Design a rubbing bar for the nose of an indoor tow tractor, to take scrapes from passing cages just below the door. It sits on the outer face of a steel skirt, whose top edge is 283 mm above the floor; the door begins 5 mm higher, with its face 3 mm further in. Seen from above, the skirt runs outwards and back at 22°, then turns through 68° round a corner of 93 mm outside radius. The corner's centre lies 340 mm from the tractor's centreline and 187 mm behind the door's front face. The door's own sweep begins 118 mm from the centreline, and the bar should start there. It must cover the front half of the corner, yet stay inside the bumper's half width of 435 mm. Scrapes have no rated load. Each tractor has one on either side, 300 a year in all.

Round bar suits scraping contact, since it has no edge to catch a cage. I use 12 mm S235 rod, bent cold and welded to the skirt. Its centreline lies 6 mm off the skirt's face, and its top is flush with the skirt's top edge, so the door's gap stays free.

From its start the rod runs straight for about 279 mm. It then bends through 34° on a 99 mm centreline radius, which is the skirt's 93 mm plus half the rod. A straight tail of 12 mm follows, and leaves the skirt by less than 1 mm at its end. Stopping there keeps the outermost point about 434 mm from the centreline, just inside the bumper.

The bend lies in one plane and the ends are square, so the same piece turned over fits the other side.

The part in FreeCAD (millimetres):

```python
"""Skirt bead, for the side where x runs outwards from the tractor's centreline.

z runs rearwards from the door's front face, and y points down from the rod's centreline, 277 mm above the floor.
"""

import math
import FreeCAD as App
import Part
from FreeCAD import Vector

HALF, NOSE_FLAT, NOSE_SWEEP, NOSE_R = 430, 118, 22, 90
SKIRT_OUT = 3
BEAD_D, BEAD_TURN, BEAD_TAIL = 12, 34, 12


def tan(degrees):
    return math.tan(math.radians(degrees))


def polar(radius, degrees):
    return Vector(radius * math.cos(math.radians(degrees)), 0, radius * math.sin(math.radians(degrees)))


def nose_y(x, out=0):
    """The swept face of the nose at x, or a face so far outside it."""
    return (x - NOSE_FLAT) * tan(NOSE_SWEEP) - out / math.cos(math.radians(NOSE_SWEEP))


BEAD_OUT = SKIRT_OUT + BEAD_D / 2
NOSE_CENTRE = Vector(HALF - NOSE_R, 0, nose_y(HALF - NOSE_R, -NOSE_R))
BEAD_START = Vector(NOSE_FLAT, 0, nose_y(NOSE_FLAT, BEAD_OUT))
BEND_START = NOSE_CENTRE + polar(NOSE_R + BEAD_OUT, NOSE_SWEEP - 90)
BEND_END = NOSE_CENTRE + polar(NOSE_R + BEAD_OUT, NOSE_SWEEP - 90 + BEAD_TURN)

straight = Part.makeCylinder(BEAD_D / 2, (BEND_START - BEAD_START).Length, BEAD_START, polar(1, NOSE_SWEEP))
section = Part.Face(Part.Wire(Part.makeCircle(BEAD_D / 2, BEND_START, polar(1, NOSE_SWEEP))))
bend = section.revolve(NOSE_CENTRE, Vector(0, -1, 0), BEAD_TURN)
tail = Part.makeCylinder(BEAD_D / 2, BEAD_TAIL, BEND_END, polar(1, NOSE_SWEEP + BEAD_TURN))

bead = straight.multiFuse([bend, tail]).removeSplitter()

result = bead
Part.show(result)
```
